Glass offcuts from a fibre cleaver go into this container on the tool's right side, which must hold 5 cm³ and come off with a 1.5 mm hex key, as the blade is reached behind it. With x from the cut plane, y from the front and z from the bench, the body's notch reaches in to x 14.3 from y 16.8 to 47.0, and has M2 threads in a face at x 16, at y 49.9, z 7 and 20.2. The part also closes an opening round the body's front corner, y 3 to 12.3, z 3.5 to 19.5, flush with the side at x 19.2. Behind y 12.3 the opening runs on into the notch and down through the underside; the corner is bevelled from x 13.75 at the front to y 6.5 at the side. A flat cover closes it at z 21.3 and swings right over to hang outside on a knurled 1.5 x 16 mm pin; a 6 mm stick-on foot, 1 mm thick, goes underneath. The tool may reach x 38.7; 20,000 a year.

The container, the corner piece and the screw ear are one ABS moulding, so a single part comes off for blade service. The room inside is about 17 x 20 x 19 mm, or 6.5 cm³. The box's walls and floor are 1.6 mm with 1 degree of draft, which fills evenly and leaves the mould upward. The pin holes, screw holes and pockets lie crosswise and need side cores. The ear is up to 3.1 mm thick, all the way from the box's rear wall, and the tongue up to 2.6 mm, so as drawn both can sink on the outside. Before the mould is cut, the ear's outer face should be hollowed from that wall to the pockets' rear edge, to the same depth as they have, by the same side core, with level ribs 1 mm thick left about every 4 mm to keep it stiff. The tongue should be thinned to 1.6 mm from the inside, which needs no side core.

A tongue runs forward from the box and closes the body's corner with 0.15 to 0.2 mm of gap. To the rear an ear lies against the threaded face. Its screw heads are sunk into 4 mm pockets over a 1.4 mm web, so M2 x 5 screws still get 3.6 mm into the body. The pockets are shallower than the 2 mm heads, which stand 0.3 to 0.5 mm proud of the ear.

For the cover to hang outside, its pin must lie beyond the wall. I put it 1.8 mm out, at x 36.7, in two eyes 3.3 mm long with 1.48 mm holes that grip the knurl. The outermost point is then x 38.5. The foot sits in a shallow recess at x 30, near the outer edge, where it steadies the tool.

The model, in CadQuery:

```python
"""Scrap bin."""

import cadquery as cq

BASE = 0.5
CEILING = 19.5
TOP = 23
HALF = 19.2
CORNER_Y = 6.5
DRAFT = 1
FOOT_PAD_D = 6
FOOT_PAD_T = 1
BIN_FOOT = (30, 30)
FIBRE_Y = 30
BIN_X, BIN_HALF, BIN_END_HALF, BIN_RIM, BIN_PART, BIN_WALL, EAR_X = (14.3, 34.9), 13, 10, 21.3, 19.3, 1.6, 16
TONGUE_Y, TONGUE_Z, TONGUE_R = (3, 12.3), (3.5, CEILING), 4
EAR_Y, EAR_WEB, EAR_SINK_D, BIN_SCREWS = (47.2, 52.8), 1.4, 4, [(49.9, z) for z in (20.2, 7)]
PIN_X = 36.7
PIN_Z = 22.3
PIN_L = 16
PIN_SEAT = 1.48
EYE_R = 1.8
EYE_L = 3.3
CLEAR = {1.6: 1.8, 2: 2.2}


def outline(*corners):
    """A sketch through corners (u, v) or (u, v, radius)."""
    points = [c[:2] for c in corners]
    sketch = cq.Sketch().polygon(points + points[:1])
    for u, v, radius in (c for c in corners if len(c) == 3):
        sketch = sketch.reset().vertices(cq.selectors.NearestToPointSelector((u, v, 0))).fillet(radius)
    return sketch.reset()


def plan(z, *corners):
    return cq.Workplane("XY", origin=(0, 0, z)).placeSketch(outline(*corners))


def side(x, *corners):
    return cq.Workplane("YZ", origin=(x, 0, 0)).placeSketch(outline(*corners))


def rect(u0, u1, v0, v1):
    return [(u0, v0), (u1, v0), (u1, v1), (u0, v1)]


def drafted(sketch, amount):
    """Extrudes the sketch with walls that lean in by the draft angle."""
    return sketch.extrude(amount, taper=DRAFT)


def tongue_profile():
    y0, z0 = TONGUE_Y[0] + 0.15, TONGUE_Z[0] + 0.15
    return side(12, (y0, z0, TONGUE_R), (14, z0), (14, BIN_PART), (y0, BIN_PART, TONGUE_R))


def bin_room():
    x0, x1 = BIN_X[0] + 0.2 + BIN_WALL, BIN_X[1] - BIN_WALL
    return drafted(
        plan(BIN_RIM, (x0, 18.6, 1), (19.2, 18.6), (x1, 21.3, 1), (x1, 38.7, 1), (19.2, 41.4), (x0, 41.4, 1)),
        BASE + BIN_WALL - BIN_RIM,
    )


x0, x1, face, back = BIN_X[0] + 0.2, BIN_X[1], HALF - 0.1, HALF - 2.7
near, far, root = FIBRE_Y - BIN_HALF, FIBRE_Y + BIN_HALF, TONGUE_Y[1] + 0.15
depth = BASE - BIN_PART

# the body: the half with the ear, the half with the tongue's root, and the strip along x0
ear_half = drafted(
    plan(
        BIN_PART,
        (x1, FIBRE_Y - 5),
        (x1, FIBRE_Y + BIN_END_HALF, 2),
        (face, far, 4),
        (face, EAR_Y[1]),
        (EAR_X, EAR_Y[1]),
        (EAR_X, FIBRE_Y - 5),
    ),
    depth,
)
root_half = drafted(
    plan(
        BIN_PART,
        (x1, FIBRE_Y - BIN_END_HALF, 2),
        (x1, FIBRE_Y + 5),
        (back, FIBRE_Y + 5),
        (back, root),
        (face, root),
        (face, near, 4),
    ),
    depth,
)
strip = drafted(plan(BIN_PART, *rect(x0, 18, near, far)), depth)
box = ear_half.union(root_half).union(strip)
box = box.faces("<Z").edges().chamfer(0.2)

# the rim and the top of the ear
rear = [
    (x1, FIBRE_Y - BIN_END_HALF, 2),
    (x1, FIBRE_Y + BIN_END_HALF, 2),
    (face, far, 4),
    (face, EAR_Y[1]),
    (EAR_X, EAR_Y[1]),
    (EAR_X, far),
    (x0, far),
    (x0, near),
]
box = box.union(plan(BIN_PART, *rear, (face, near)).extrude(BIN_RIM - BIN_PART))
box = box.union(drafted(plan(BIN_RIM, *rect(EAR_X, face, *EAR_Y)), TOP - BIN_RIM))

# the tongue that closes the body's front corner
slope = (7.3 - 4.9) / (back - x0)
tip = drafted(
    plan(
        BIN_PART,
        (x0, 2.4),
        (15.6, 2.4),
        (face, CORNER_Y + 0.05, 1.5),
        (face, 4.9 + slope * (face - x0)),
        (x0, 4.9),
    ),
    depth,
)
neck = drafted(plan(BIN_PART, (back, 5.5), (face, 8.5), (face, 13.5), (back, 13.5)), depth)
tongue = tip.union(neck).intersect(tongue_profile().extrude(9))
box = box.union(tongue)

box = box.cut(bin_room())
box = box.cut(
    cq.Workplane("XY", origin=(*BIN_FOOT, BASE))
    .circle((FOOT_PAD_D + 0.3) / 2)
    .extrude(FOOT_PAD_T - BASE, taper=3)
)

# finger notch
notch = (
    cq.Workplane(cq.Plane(origin=(26.5, 18.38, BIN_RIM), xDir=(0.19, -1, 0), normal=(-1, -0.19, 0)))
    .polyline([(-0.7, 0), (0.1, -1.9), (1, -1.9), (1, 0)])
    .close()
    .extrude(5, both=True)
)
box = box.cut(notch)

# eyes for the pin
for y in (FIBRE_Y - PIN_L / 2, FIBRE_Y + PIN_L / 2 - EYE_L):
    plane = cq.Workplane("XZ", origin=(0, y, 0))
    eye = plane.center(PIN_X, PIN_Z).circle(EYE_R).extrude(-EYE_L)
    web = (
        cq.Workplane("XZ", origin=(0, y, 0))
        .polyline(
            [
                (x1 - 1, BIN_PART),
                (x1, BIN_PART),
                (PIN_X - 0.85, PIN_Z - 1.9),
                (PIN_X, PIN_Z - 1.7),
                (PIN_X, PIN_Z),
                (x1, PIN_Z),
                (x1 - 0.05, BIN_RIM),
                (x1 - 1, BIN_RIM),
            ]
        )
        .close()
        .extrude(-EYE_L)
    )
    box = box.union(eye).union(web)
box = box.cut(cq.Workplane("XZ", origin=(PIN_X, 0, PIN_Z)).circle(PIN_SEAT / 2).extrude(-50))

# screw holes in the ear
screws = cq.Workplane("YZ", origin=(face + 1, 0, 0)).pushPoints(BIN_SCREWS)
box = box.cut(screws.circle(EAR_SINK_D / 2).extrude(-(face + 1 - EAR_X - EAR_WEB), combine=False))
box = box.cut(screws.circle(CLEAR[2] / 2).extrude(-5, combine=False))

result = box
```
